A log splitter's engine and wheels need a common support under its beam. Taking the beam's centreline and the axle's centreline as datums, and left and right as seen from ahead of the axle, looking back at it, it hangs from four M10 threads, 45 mm to each side and 17 and 117 mm ahead of the axle. The engine, which with its pump weighs 150 N, stands on it with M8 threads 144 and 264 mm to the left, 22 and 92 mm ahead; both seats are level. A 16 mm axle crosses beneath. The wheels' middle planes lie 407 mm left and 114 mm right, and their hubs reach in to 360 and 67 mm. In a rut, one wheel may carry all of the 800 N at this end. Outdoors, with vibration; 3,000 a year.

The worst case is 800 N on the left wheel, 362 mm out from the nearer mounting screws: 290 N·m. A flat plate would be too limp, so I fold 4 mm S235 into a shallow channel, 146 mm wide and 36 mm deep, with both flanges down. Its section modulus is about 2,800 mm³, which would give 103 MPa if the load came in at the channel's middle. It comes in at the axle, 61 mm behind that, so the rear flange and its half of the top bear 744 N of the 800: 269 N·m on 1,400 mm³, or 192 MPa. That is still under the steel's yield of 235 MPa, without counting the axle's help.

The top stays flat, so engine and beam seat on one face. The rear flange stands where the axle touches both it and the underside, so the fold itself locates the bar for welding. At 425 mm long, the deck ends 1 mm short of each wheel's hub and keeps the wheels in place from inside. Eight plain holes, 11 mm for the beam and 9 mm for the engine, miss the bends. The front pair for the beam comes within 3.5 mm of one, though, and would be drawn oval, so these two are cut small and drilled to size after bending. It is laser-cut, bent twice, drilled and powder-coated.

The part in FreeCAD (millimetres):

```python
"""Deck, right way up.

The origin is on the top plate's underside, midway between the flanges, at the right-hand end:
66 mm right of the beam's centreline and 61 mm ahead of the axle's. x runs to the rear, y to the left.
"""

import math

import FreeCAD as App
import Part
from FreeCAD import Vector

TUBE_W = 70
BLOCK = 20
BLOCK_YS = (875, 975)
BLOCK_X = (TUBE_W + BLOCK) / 2
DECK_X, DECK_L, DECK_Y, DECK_W, DECK_T = -359, 425, 931, 146, 4
DECK_FLAT, DECK_R, DECK_LEG = DECK_W / 2 - 2 * DECK_T, DECK_T, 28
ENGINE_X = -184
ENGINE_Y = 792
ENGINE_BOLTS = [(x, y) for x in (-80, 40) for y in (108, 178)]
CLEAR = {4: 4.5, 6: 6.6, 8: 9, 10: 11, 12: 13.5}

DECK_SCREWS = [(x, y) for x in (-BLOCK_X, BLOCK_X) for y in BLOCK_YS]
ENGINE_SCREWS = [(ENGINE_X + x, ENGINE_Y + y) for x, y in ENGINE_BOLTS]


def bend(r):
    """The point halfway round the bend, at radius r."""
    d = r * math.sqrt(0.5)
    return Vector(DECK_FLAT + d, 0, -DECK_R + d)


# The section of a bent plate, across y
top = Vector(0, 0, DECK_T)
top_end = Vector(DECK_FLAT, 0, DECK_T)
outer = Vector(DECK_W / 2, 0, -DECK_R)
outer_end = Vector(DECK_W / 2, 0, -DECK_R - DECK_LEG)
inner_end = Vector(DECK_W / 2 - DECK_T, 0, -DECK_R - DECK_LEG)
inner = Vector(DECK_W / 2 - DECK_T, 0, -DECK_R)
under_end = Vector(DECK_FLAT, 0, 0)
under = Vector(0, 0, 0)

section = Part.Wire([
    Part.makeLine(top, top_end),
    Part.Arc(top_end, bend(DECK_R + DECK_T), outer).toShape(),
    Part.makeLine(outer, outer_end),
    Part.makeLine(outer_end, inner_end),
    Part.makeLine(inner_end, inner),
    Part.Arc(inner, bend(DECK_R), under_end).toShape(),
    Part.makeLine(under_end, under),
    Part.makeLine(under, top),
])
half = Part.Face(section).extrude(Vector(0, DECK_L, 0))
part = half.fuse(half.mirror(Vector(0, 0, 0), Vector(1, 0, 0)))

for places, d in ((DECK_SCREWS, CLEAR[10]), (ENGINE_SCREWS, CLEAR[8])):
    for x, y in places:
        hole = Part.makeCylinder(d / 2, DECK_T, Vector(y - DECK_Y, DECK_X + DECK_L - x, 0))
        part = part.cut(hole)

result = part.removeSplitter()
Part.show(result)
```
